A small shaft takes the drive from a belt pulley into a strain wave reducer in a robot's wrist. Distances are in mm along it, from the wave generator's end face that points away from the pulley.

- Wave generator: bore 8, from 0 to 11, with two set screws a quarter turn apart at 2.2. An M3 screw with washer must draw it endwise.
- Spacer ring: bore 10.1, outside 13, from 11 to 13.5.
- Two ball bearings 10 × 22 × 6, side by side from 13.5 to 25.5. Their outer rings are fixed; the inner rings must be clamped.
- Belt pulley: bore 8, from 27 to 40, with two such screws at 29.8.
- Peak torque 1.0 N m, belt pull about 90 N, up to 6,250 rpm, reversing.
- Set screw marks should not keep the pulley from coming off.
- 1,200 a year.

The bores on it set the steps: 8, 10 and 8 mm, with a 12.5 mm collar between bearings and pulley. The collar is a stop. One M3 end screw pulls wave generator, spacer and both inner rings onto it, so nothing can float. For this the shaft ends 0.5 mm inside the generator, and the washer bears on the generator, not on the shaft.

The 10 mm seat is made 0.01 mm over size, since the inner rings turn under a steady belt pull and would creep if loose. The 8 mm ends are 0.01 mm under size and slide in.

C45, turned from bar, is ample. At 8 mm diameter 1.0 N m gives 10 MPa of shear. Four flats, 0.5 mm deep and 4 mm long, take both screws of each hub, so their burrs stay below the surface and the pulley comes off in spite of the marks. With a flat for the first screw only, the second would bear on the round shaft, where its burr would stand under the hub, could not be dressed while the hub is on, and could jam it. The second flats of the two hubs lie on opposite sides of the shaft, as their screws do.

CAD program (FreeCAD, mm):

```python
"""Bend shaft, along z from its end inside the wave generator, which lies at 0.5 in the brief."""

import FreeCAD as App
import Part
from FreeCAD import Vector

LEAD_IN = 0.5
PUSH = 0.01  # off a journal (g6), or on a seat (G7)
PITCH, TAP_DRILL = 0.5, 2.5  # of the M3 end thread
SERVO_SHAFT, SERVO_SHAFT_L = 8, 20
SET_W = 6.5
SET_HUB = 4.5
INPUT_BEARING = (10, 22, 6)
INPUT_SPACER = (10.1, 13, 2.5)
FORK_HALF = 55
SPLINE_Y = 40


def turned(*profile):
    """A solid of revolution about z from corners (radius, z)."""
    points = [Vector(r, 0, z) for r, z in profile]
    face = Part.Face(Part.makePolygon(points + points[:1]))
    return face.revolve(Vector(0, 0, 0), Vector(0, 0, 1), 360)


SHAFT_SUNK, GENERATOR_L = 0.5, SET_W + SET_HUB
SHAFT_Y, BEARINGS_FROM = SPLINE_Y - 5 + SHAFT_SUNK, GENERATOR_L - SHAFT_SUNK + INPUT_SPACER[2]
BEARINGS_TO = BEARINGS_FROM + 2 * INPUT_BEARING[2]
COLLAR_TO, SHAFT_L = BEARINGS_TO + 1.5, FORK_HALF + SERVO_SHAFT_L - SHAFT_Y
SHAFT_FLAT = 3.5

journal = (SERVO_SHAFT - PUSH) / 2
seat = (INPUT_BEARING[0] + 0.01) / 2
collar = 12.5 / 2
shaft = turned(
    (0, 0),
    (journal - LEAD_IN, 0), (journal, LEAD_IN), (journal, GENERATOR_L),
    (seat - LEAD_IN, GENERATOR_L), (seat, GENERATOR_L + LEAD_IN), (seat, BEARINGS_TO),
    (collar - LEAD_IN, BEARINGS_TO), (collar, BEARINGS_TO + LEAD_IN),
    (collar, COLLAR_TO - LEAD_IN), (collar - LEAD_IN, COLLAR_TO),
    (journal, COLLAR_TO), (journal, SHAFT_L - LEAD_IN), (journal - LEAD_IN, SHAFT_L),
    (0, SHAFT_L))

# Set screw flats, 4 wide around the screws
flat_l, flat_w, over = 14, 4, 1
generator_z, pulley_z = [z + 2.5 - flat_w / 2 for z in (-SHAFT_SUNK, COLLAR_TO)]
cuts = [Part.makeBox(over, flat_l, flat_w, Vector(SHAFT_FLAT, -flat_l / 2, z)) for z in (generator_z, pulley_z)]

# The second screws of wave generator and pulley lie on opposite sides
cuts.append(Part.makeBox(flat_l, over, flat_w, Vector(-flat_l / 2, -SHAFT_FLAT - over, generator_z)))
cuts.append(Part.makeBox(flat_l, over, flat_w, Vector(-flat_l / 2, SHAFT_FLAT, pulley_z)))

# End thread, M3 and 6 deep, with the tap drill's point
thread, depth, core = 3 / 2, 6, TAP_DRILL / 2
drill_end = depth + 2.5 * PITCH
cuts.append(turned((0, -0.01), (thread, -0.01), (thread, depth), (core, depth), (core, drill_end), (0, drill_end + 0.6 * core)))

result = shaft.cut(cuts)
Part.show(result)
```
